A rubber buffer, 25 mm across with an M6 stud, ends the upward travel of each rear caster on a hospital cart. Design what holds it, stud upward, over the opening through which the caster's carrier rises. From the buffer's axis, the opening's edge in the 5 mm floor plate lies 37.5 mm inward, and the inner face of the 2 mm side wall lies 29 mm outward. The buffer's seat must be 17.1 mm above the plate's top. The wall is itself open up to 14 mm above the plate, and the space below the seat must stay free for the carrier. When a drive wheel hangs over a hollow, the buffer pushes up with about 900 N. The cart is used indoors; 800 are needed a year.

The opening leaves nothing to stand on under the buffer, so the bracket has to bridge it. I use 4 mm S235, laser cut and bent once: a short leg stands on the floor plate 2 mm from the opening's edge, and the flat top runs across to the side wall. Both ends are welded.

The top's underside is the buffer's seat, 17.1 mm up, and meets the wall 3.1 mm above its opening. The bracket is 44 mm wide, with a 6.6 mm hole for the stud.

Taken as a beam resting on its ends, 900 N gives 900 x 41.5 x 29 / 70.5 = 15.4 N m at the hole. The section there is (44 - 6.6) x 4² / 6 = 100 mm³, so the stress is about 154 MPa, below the steel's 235. The welds hold the ends partly fixed, which lowers it.

The model, in CadQuery:

```python
"""Stop bracket. Bridges the caster's carrier (the shoe) from the floor plate to the side wall; its buffer ends the caster's rise.
The origin is on the buffer's axis at its seat, 17.1 above the plate's top; x runs outward, z up."""

import math
import cadquery as cq

THIN = 2
THICK = 4
PLATE_T = 5
PLATE_Z = 155
FLOOR = PLATE_Z + PLATE_T
WAIST_X = 215
CASTER_X = 203
CASTER_PLATE = (105, 80, 4)
ARM_X = 184
PIVOT = (100, 7.5)
SWING = (-6.5, 4)  # a drive wheel on a 20 mm sill asks for -6.1 degrees, a caster on it for 3.4
SHOE_PLAY = 4
BUFFER_Y, BUFFER, BUFFER_R = (-56, 262), (25, 10, 15), 4  # BUFFER_Y counts aft from the drive wheels' axle; its second value is this buffer's


def slope(degrees):
    return math.tan(math.radians(degrees))


SHOE_IN = CASTER_X - CASTER_PLATE[0] / 2
WELL_X = SHOE_IN - SHOE_PLAY
STOP_Z = round(PLATE_Z + 0.2 + (BUFFER_Y[1] + BUFFER[0] / 2 - BUFFER_R - PIVOT[0]) * slope(SWING[1]) + BUFFER[1], 1)

leg = WELL_X - THICK - ARM_X
outside, inside = leg - THICK / 2, leg + THICK / 2
foot = FLOOR - STOP_Z
end = WAIST_X - THIN - ARM_X

bracket = (
    cq.Workplane("XZ")
    .polyline([(outside, foot), (outside, THICK), (end, THICK), (end, 0), (inside, 0), (inside, foot)])
    .close()
    .extrude(22, both=True)
    # the bend, with an inside radius of one thickness
    .edges("<X and >Z")
    .fillet(2 * THICK)
    .edges(cq.selectors.NearestToPointSelector((inside, 0, 0)))
    .fillet(THICK)
    .faces(">Z")
    .workplane(origin=(0, 0, 0))
    .hole(2 * 3.3)
)

result = bracket
```
